Design the piece that carries a frameless motor's magnet ring on its shaft, inside a robot's joint drive.

Measured from the shaft's collar face (z = 0):
- Shaft: 13.96 mm diameter beyond a 17 mm collar.
- Magnet ring, with its own steel backing: 40 mm bore, 49.8 mm outside, 18 mm long, from z = 2 to 20. It must be located endwise.
- The windings' inner diameter is 53.6 mm. The nearest fixed wall behind z = 0 is 4.5 mm away.

Duty:
- 3 N m peak, 3000 rpm, with frequent reversals.
- The magnets must run true to the shaft, and added inertia should be low.
- Dry, closed motor space.

Quantity: 90 a year.

Magnets and shaft must share one axis, so I turn the hub from 7075 with the magnet seat and the shaft bore in one chucking.

A lip 43 mm across and 2 mm thick sits against the shaft's collar and stops the magnet ring at z = 2. The seat is 39.96 mm, which leaves a thin film for adhesive. The 14 mm bore does the same on the shaft.

Only the first 8 mm is a full web. Less the 0.5 mm chamfer at the collar, its bond on the shaft covers π × 14 × 7.5 = 330 mm². At 3 N m it sees 3,000 / 7 / 330 = 1.3 MPa, so a longer hub isn't needed.

Beyond the web a 36 mm hollow, 12 mm deep, leaves a rim of about 2 mm under the magnets, whose own steel ring adds stiffness. Six 8 mm holes on a 26 mm circle take more mass out of the web. They leave 2 mm of metal round the shaft bore.

CAD program (build123d, mm):

```python
"""Rotor hub. The shaft's collar face lies at z = 81 here; the magnets are on its +z side."""

import math
from build123d import *

LEAD = 0.5  # lead-in chamfer
SLIP = 0.04  # room for adhesive, off the magnet seat's diameter


def polar(radius, angle):
    return Vector(radius * math.cos(math.radians(angle)), radius * math.sin(math.radians(angle)))


STACK_Z = 83
STACK_L = 18
ROTOR_BORE = 40
SHAFT_D = 14
ROTOR_LIP_D, ROTOR_LIP_T, ROTOR_HOLLOW_D, ROTOR_HOLLOW_L, ROTOR_HOLE_D, ROTOR_HOLE_PCD, ROTOR_HOLE_N = 43, 2, 36, 12, 8, 26, 6


def broken(corners):
    """A turned outline of (diameter, z) or (diameter, z, chamfer) corners, as (radius, z) points."""
    points, out = [Vector(c[0] / 2, c[1]) for c in corners], []
    for k, corner in enumerate(corners):
        if len(corner) > 2:
            out += [points[k] + (other - points[k]).normalized() * corner[2] for other in (points[k - 1], points[(k + 1) % len(points)])]
        else:
            out.append(points[k])
    return [(p.X, p.Y) for p in out]


def half_section(corners, plane=Plane.XZ):
    with BuildSketch(plane) as section:
        with BuildLine():
            Polyline(*broken(corners), close=True)
        make_face()
    return section.sketch


def around(count, start=0):
    return [start + k * 360 / count for k in range(count)]


def circle_of(pcd, z, angles):
    return [Pos(polar(pcd / 2, a) + Vector(0, 0, z)) for a in angles]


ROTOR_HUB_Z = STACK_Z - ROTOR_LIP_T
STACK_TOP = STACK_Z + STACK_L
ROTOR_HUB_OUTLINE = [(SHAFT_D, ROTOR_HUB_Z, LEAD), (ROTOR_LIP_D, ROTOR_HUB_Z, LEAD), (ROTOR_LIP_D, STACK_Z), (ROTOR_BORE - SLIP, STACK_Z), (ROTOR_BORE - SLIP, STACK_TOP, LEAD),
                     (ROTOR_HOLLOW_D, STACK_TOP), (ROTOR_HOLLOW_D, STACK_TOP - ROTOR_HOLLOW_L), (SHAFT_D, STACK_TOP - ROTOR_HOLLOW_L)]

with BuildPart() as hub:
    revolve(half_section(ROTOR_HUB_OUTLINE), Axis.Z)
    with Locations(circle_of(ROTOR_HOLE_PCD, STACK_Z, around(ROTOR_HOLE_N))):
        Hole(ROTOR_HOLE_D / 2)

result = hub.part
```
